A drone's battery, 200 x 90 x 68 mm and 2.65 kg, lies strapped on a flat deck, and a stop at each end keeps it from sliding lengthwise. The stop stands in a slot through the 3 mm deck, 3.2 mm wide with round ends whose centres are 20 mm apart, and its face is 1 mm from the battery, whose edges are rounded to 5 mm. If the aircraft is stood on end, one stop carries the battery's whole 26 N; the place is dry, and 800 stops are needed a year.

The stop is a flat profile, so I rout it from 3 mm phenolic laminate, which leaves 0.1 mm for adhesive on each side in the slot. Sheet sold as 3 mm can be 0.2 mm or more too thick, and would then jam in the slot, so I use only sheet that measures 3.1 mm at most.

A tenon 20 mm wide fills the straight part of the slot. It is 2.8 mm deep, so it stays inside the deck's thickness. The body above is 32 mm wide and rests on the deck with a shoulder on each side. A round cutter cannot leave a sharp corner between tenon and shoulder, so a 3.4 mm relief is cut there and the shoulders lie flat.

The height is 13 mm. The battery's lowest 5 mm is rounded away, which leaves 8 mm of flat contact. With 26 N at the very top, the tenon's root sees 26 x 13 / 30 mm3 = 11 MPa, which is low for this laminate. The top corners are rounded to 4 mm.

The model, in CadQuery:

```python
"""Pack stop. Stands in the deck at each end of a pack; y is the height above the deck."""

import cadquery as cq

CORNER = 2  # half the radius of the top corners
BOND = 0.1
PLATE_T = 3
STOP_W = 32
STOP_H = 13
STOP_TENON = 20
STOP_RELIEF = 3.4

relief_x = (STOP_TENON + STOP_RELIEF) / 2
relief_r = STOP_RELIEF / 2

stop = (
    cq.Workplane("XY")
    .moveTo(-STOP_W / 2, 0)
    .lineTo(-STOP_TENON / 2 - STOP_RELIEF, 0)
    .threePointArc((-relief_x, relief_r), (-STOP_TENON / 2, 0))
    .lineTo(-STOP_TENON / 2, -(PLATE_T - 2 * BOND))
    .lineTo(STOP_TENON / 2, -(PLATE_T - 2 * BOND))
    .lineTo(STOP_TENON / 2, 0)
    .threePointArc((relief_x, relief_r), (STOP_TENON / 2 + STOP_RELIEF, 0))
    .lineTo(STOP_W / 2, 0)
    .lineTo(STOP_W / 2, STOP_H)
    .lineTo(-STOP_W / 2, STOP_H)
    .close()
    .extrude(PLATE_T)
    .edges("|Z")
    .edges(">Y")
    .fillet(2 * CORNER)
)

result = stop
```
